Cables climb a robot's shoulder in a shallow cast duct, open on its outer side. This part closes it.

Datum: the shoulder axis in the plane of the duct's rim; x to the rear, z up.

- Rim outline, joined by tangents: radius 68 about (88, −128), hollow radius 78 about (160, 1), radius 74 about (0, 0), radius 194 about (122, 7). The duct's draft brings the rim itself 0.8 mm inside this outline. The rim is about 5 mm wide.
- M5 threads in the rim's pillars: (113, −179), (140, −105), (81, −41), (45, 44), (−37, 51), (−52, −50), (4, −133).
- A 1 mm flat gasket lies between, squeezed to 0.8 mm.
- The harness bulges up to 20 mm out of the duct along its middle.
- No load but knocks and the gasket's pressure.
- Coolant and dust, IP65.
- 800 needed yearly.

The harness needs 20 mm of height along the middle and much less at the edge. So the lid rises 7 mm almost straight from the rim, then slopes inward to a crown 29 mm high, which leaves 24.5 mm inside.

That curved outline with a raised crown suits an aluminium sand casting. The wall is 4.5 mm, the outer creases are rounded by 10 mm, and the only milled face is the flat rim. The outside follows the duct's outline about 1 mm in, so that the two drafted sides meet without a step.

Seven bosses of 8.5 mm radius stand inside, over the duct's pillars. Counterbores from outside leave 6 mm of metal under each head, so 16 mm screws are enough and the heads sit sunk in the slope. The bosses also carry the clamping force straight to the rim, and the thin crown isn't bent.

CAD program (FreeCAD, mm):

```python
"""Duct lid. x points to the rear and y up; z points out of the duct, from the lid's own rim. The shoulder axis is at (-150, 465)."""

import math
import FreeCAD as App
import Part
from FreeCAD import Vector

SHOULDER_X, SHOULDER_Z = -150, 465
STOCK = 3  # on cast faces that are machined
COVER_WALL, LID_EDGE = 4.5, 10
GASKET_GAP = 0.8
CLEARANCE = {3: 3.4, 4: 4.5, 5: 5.5, 6: 6.6, 8: 9, 10: 11, 12: 13.5, 16: 18}
COUNTERBORE = {3: 6.5, 4: 8, 5: 10, 6: 11, 8: 15, 10: 18, 12: 20}
DUCT = [(-62, 337, 68), (10, 466, -78), (SHOULDER_X, SHOULDER_Z, 74), (-28, 472, 194)]
DUCT_LID_LEVELS = [(-0.9, -STOCK), (-1.2, 7), (-36, 29)]  # drawn in, at this height


def polar(radius, angle):
    return radius * math.cos(math.radians(angle)), radius * math.sin(math.radians(angle))


def tangents(circles):
    """The angle of the straight run between each circle of an outline and the next, as seen from their centres."""
    angles = []
    for (x0, y0, r0), (x1, y1, r1) in zip(circles, circles[1:] + circles[:1]):
        out = math.atan2(y1 - y0, x1 - x0) - math.acos((r0 - r1) / math.hypot(x1 - x0, y1 - y0))
        angles.append(math.degrees(out))
    return angles


def outline(circles, grow, z):
    """A wire of arcs and tangent lines at height z; a negative radius makes a hollow arc."""
    def point(circle, angle):
        x, y = polar(circle[2] + grow, angle)
        return Vector(circle[0] + x, circle[1] + y, z)

    angles, edges = tangents(circles), []
    for circle, after, start, end in zip(circles, circles[1:] + circles[:1], angles, angles[1:] + angles[:1]):
        sweep = (end - start) % 360 - (360 if after[2] < 0 else 0)
        a, b = point(circle, start), point(after, start)
        middle, c = point(after, start + sweep / 2), point(after, end)
        edges += [Part.LineSegment(a, b).toShape(), Part.Arc(b, middle, c).toShape()]
    return Part.Wire(edges)


def terraced(circles, levels, edge):
    """A body on an outline that is drawn in level by level (offset, height), with its creases rounded."""
    solid = Part.makeLoft([outline(circles, g, z) for g, z in levels], True, True)
    creases = []
    for e in solid.Edges:
        z0, z1 = e.Vertexes[0].Z, e.Vertexes[-1].Z
        if abs(z0 - z1) < 1e-4 and z0 > levels[0][1] + 1e-4:
            creases.append(e)
    return solid.makeFillet(edge, creases)


def pillars(points, radius, start, end):
    """Drafted bosses of that radius at start, which thicken toward end."""
    height = end - start
    return [Part.makeCone(radius, radius + height * 0.025, height, Vector(x, y, start)) for x, y in points]


def on_rim(circle, angle, inset):
    x, y = polar(abs(circle[2] - inset), angle)
    return circle[0] + x, circle[1] + y


DUCT_LID_SCREWS = [on_rim(DUCT[k], a, 11) for k, a in ((0, -64), (0, 24), (1, 208), (2, 44), (2, 126), (3, 198), (3, 230))]
SCREW_SIZE, SCREW_SEAT = 5, 6  # the heads bear at this height


def lid_room(circles, levels, wall, points, boss):
    """The inside of a shallow cast lid with a bevelled crown, its rim on z = 0."""
    (g0, z0), (g1, z1), (g2, z2) = levels
    room = terraced(circles, [(g0 - wall, z0 - 1), (g1 - wall, z1 - 0.55 * wall), (g2 - 0.3 * wall, z2 - wall)], LID_EDGE - wall)
    return room.cut(pillars(points, boss, z0 - 2, z2))


def screw_holes(points, size, seat, depth):
    """Clearance holes up to the seat, and counterbores of that depth above it."""
    holes = []
    for x, y in points:
        holes.append(Part.makeCylinder(COUNTERBORE[size] / 2, depth, Vector(x, y, seat)))
        holes.append(Part.makeCylinder(CLEARANCE[size] / 2, seat + GASKET_GAP, Vector(x, y, -GASKET_GAP)))
    return holes


lid = terraced(DUCT, DUCT_LID_LEVELS, LID_EDGE)
lid = lid.cut(lid_room(DUCT, DUCT_LID_LEVELS, COVER_WALL, DUCT_LID_SCREWS, 8.5))

# the rim is machined flat at z = 0
lid = lid.cut(Part.makeBox(400, 400, 20, Vector(-300, 200, -20)))
lid = lid.cut(screw_holes(DUCT_LID_SCREWS, SCREW_SIZE, SCREW_SEAT, 14))

result = lid.removeSplitter()
Part.show(result)
```
